A stainer's lid turns on a piano hinge along the rear wall. This leaf stays on the wall and has to stop the open lid.

- The pin is 2 mm in diameter. Its axis is 3.5 mm above the wall's top and 1.1 mm in front of the wall's rear face.
- The wall has pilots for five 4.2 mm screws with 8 mm heads, 8 mm below the axis, at 0, ±100 and ±203 mm from the middle.
- The lid's leaf has 33 knuckles, 6 mm long and 4.2 mm in diameter, at 12.8 mm pitch about the middle. Its back is 2.1 mm from the axis.
- Stop the lid at 105°. There its 3.6 N acts 55 mm behind the pin: 200 N mm.
- Room: 434 mm between the cheeks, and down to a flange 14.5 mm below the axis.
- Splashes of stain and wiping with methanol; 400 a year.

The lid's stop is built into the leaf's edge. Between the knuckles the edge lies 2.67 mm below the pin's axis. When the lid reaches 105°, the back of its leaf meets that edge. The 200 N mm acts there at about 2.5 mm, so the hinge takes 80 N, spread over its whole length. A 0.25 mm chamfer on the edge gives the stop its angle and takes off the burr.

I cut the leaf from 1 mm 304 stainless, which stands stain and methanol. The laser cuts a comb, and its 34 teeth are curled round the pin with a 2.2 mm bore. Each knuckle is 6 mm long and leaves 0.4 mm to its neighbour. The leaf is then polished.

It is 428.8 mm long and ends 13.5 mm below the axis, 1 mm above the flange. The screw holes are 4.8 mm, so the leaf can shift a little until the pin runs straight.

The part in FreeCAD (millimetres):

```python
"""Fixed leaf. A leaf of the piano hinge about its pin. The chamfered edges between the knuckles stop the lid."""

import FreeCAD as App
import Part
from FreeCAD import Vector
from math import cos, radians, sin, sqrt

X = Vector(1, 0, 0)
Y = Vector(0, 1, 0)
CLEAR = {2.9: 3.4, 3: 3.4, 3.5: 4, 4: 4.5, 4.2: 4.8}
EDGE_BREAK = 0.25  # the chamfer on cut edges that a hand meets
LID_OPEN = 105
LEAF_T, BARREL, KNUCKLE, KNUCKLES, KNUCKLE_GAP = 1, 2.1, 6.4, 67, 0.4
NOTCH = (BARREL - (BARREL - EDGE_BREAK) * cos(radians(LID_OPEN))) / sin(radians(LID_OPEN))  # from the pin to a leaf's edge between its knuckles
HINGE_Z = 163.5
HINGE_SCREWS = [(x, 155.5) for x in (-203, -100, 0, 100, 203)]


def arc(x, r):
    """Three quarters of a circle about the pin, from the leaf over the top to the open end."""
    return Part.Arc(Vector(x, -r, 0), Vector(x, r / sqrt(2), r / sqrt(2)), Vector(x, 0, -r)).toShape()


half = KNUCKLES * KNUCKLE / 2
inner = BARREL - LEAF_T

section = Part.makePolygon([
    Vector(-half, -BARREL, -13.5),
    Vector(-half, -inner, -13.5),
    Vector(-half, -inner, -NOTCH),
    Vector(-half, EDGE_BREAK - BARREL, -NOTCH),
    Vector(-half, -BARREL, -NOTCH - EDGE_BREAK),
    Vector(-half, -BARREL, -13.5),
])
leaf = Part.Face(section).extrude(X * (2 * half))
leaf = leaf.cut([
    Part.makeCylinder(CLEAR[4.2] / 2, LEAF_T, Vector(x, -BARREL, z - HINGE_Z), Y)
    for x, z in HINGE_SCREWS
])

width = KNUCKLE - KNUCKLE_GAP
x0, foot = -width / 2, -NOTCH - EDGE_BREAK
curl = Part.Wire([
    Part.makeLine(Vector(x0, -BARREL, foot), Vector(x0, -BARREL, 0)),
    arc(x0, BARREL),
    Part.makeLine(Vector(x0, 0, -BARREL), Vector(x0, 0, -inner)),
    arc(x0, inner),
    Part.makeLine(Vector(x0, -inner, 0), Vector(x0, -inner, foot)),
    Part.makeLine(Vector(x0, -inner, foot), Vector(x0, -BARREL, foot)),
])
knuckle = Part.Face(curl).extrude(X * width)
count = KNUCKLES // 2 + 1
knuckles = [knuckle.translated(X * ((2 * i - count + 1) * KNUCKLE)) for i in range(count)]

result = leaf.multiFuse(knuckles).removeSplitter()
Part.show(result)
```
